Working rod of an air cylinder: it carries the tool and takes 2.8 kN of push and pull.
- Datum: the face that bears on the piston. It sits in a 20 mm recess 22.5 mm deep.
- A stud M12x1.25 enters the rod from that face, 17 mm deep, and is tightened to 25 Nm; the rod must be held against it.
- The rod slides in a 20 mm bronze bush and a 20 mm lip seal with wiper. Fully retracted, the wiper's edge is at 100.5 mm and the cover ends at 101 mm. The wiper must always run on the full round.
- The tool needs an M16x1.5 male thread, 32 mm long, wholly outside the cover.
- Dusty workshops. 12,000 a year.

The bush and seal want a hard, smooth 20 f7 surface. C45 bar is turned, ground to 19.93 mm, then chromed and polished to 19.97 mm.

The shoulder lies at 111 mm, 10 mm outside the cover when retracted. That leaves room for four flats, 17 mm across and 7 mm long, for the spanner. Their 30° ramps start about 2 mm beyond the wiper, and with the cone at the shoulder they lead the seal over the edges at assembly.

The M16 thread brings the length to 143 mm. Its relief, 13.8 mm across, carries 2,803 / 150 = 19 MPa. The other end is tapped M12x1.25 for 20 mm, 3 mm deeper than the stud goes.

The part in CadQuery (millimetres):

```python
"""Front rod."""

from math import radians, tan
import cadquery as cq

STROKE = 50
BREAK, FINE_BREAK = 0.5, 0.3  # chamfers of edges
POINT = tan(radians(20))  # height of a 140 degree drill point over its radius
RAMP = tan(radians(30))  # slope of the lead-ins that a chamfer mill cuts
COVER_T = 27.5
BOSS_H = 15
BOSS_Z = COVER_T + BOSS_H
SPIGOT_L = 8.5
ROD_D, ROD_PLAY = 20, 0.07  # the polished chrome adds 0.04, which brings the rod to f7
ROD_M = 16
ROD_THREAD_L = 32
TIP_CHAMFER = 1.2
RELIEF_D, RELIEF_W, ROD_LEAD_D, ROD_LEAD_L = 13.8, 2.5, 18.4, 1.5
ROD_FLATS, ROD_FLATS_L, ROD_NECK = 17, 7, 10  # the neck stays outside the boss at the end of the stroke
SHOULDER_Z = SPIGOT_L + BOSS_Z + STROKE + ROD_NECK
FRONT_ROD_L = SHOULDER_Z + ROD_THREAD_L
STUD_M = 12
STUD_TAP_L, STUD_CORE_D, STUD_CORE_L = 20, 10.8, 24


def turned(*profile):
    """A body of revolution about z, from (diameter, z) corners."""
    return (
        cq.Workplane("XZ")
        .polyline([(d / 2, z) for d, z in profile])
        .close()
        .revolve(360, (0, 0), (0, 1))
    )


def rod_blank(length):
    """Ground bar with the M16 thread, its relief and four spanner flats. A cone and four ramps lead the rod seal over them."""
    d = ROD_D - ROD_PLAY
    rod = turned(
        (0, 0), (d - 2 * FINE_BREAK, 0), (d, FINE_BREAK),
        (d, SHOULDER_Z - ROD_LEAD_L), (ROD_LEAD_D, SHOULDER_Z),
        (RELIEF_D, SHOULDER_Z), (RELIEF_D, SHOULDER_Z + RELIEF_W), (ROD_M, SHOULDER_Z + RELIEF_W),
        (ROD_M, length - TIP_CHAMFER), (ROD_M - 2 * TIP_CHAMFER, length), (0, length),
    )
    end = SHOULDER_Z - ROD_FLATS_L
    flat = (
        cq.Workplane("XZ")
        .polyline([
            (ROD_FLATS / 2, SHOULDER_Z), (ROD_FLATS / 2, end), (ROD_LEAD_D / 2, end),
            (ROD_D / 2, end - (ROD_D - ROD_LEAD_D) / 2 / RAMP), (ROD_D / 2, SHOULDER_Z),
        ])
        .close()
        .extrude(ROD_D / 2, both=True)
    )
    for angle in range(0, 360, 90):
        rod = rod.cut(flat.rotate((0, 0, 0), (0, 0, 1), angle))
    return rod


stud_hole = turned(
    (0, 0), (STUD_M + 2 * BREAK, 0), (STUD_M, BREAK), (STUD_M, STUD_TAP_L), (STUD_CORE_D, STUD_TAP_L),
    (STUD_CORE_D, STUD_CORE_L), (0, STUD_CORE_L + POINT * STUD_CORE_D / 2),
)

result = rod_blank(FRONT_ROD_L).cut(stud_hole)
```
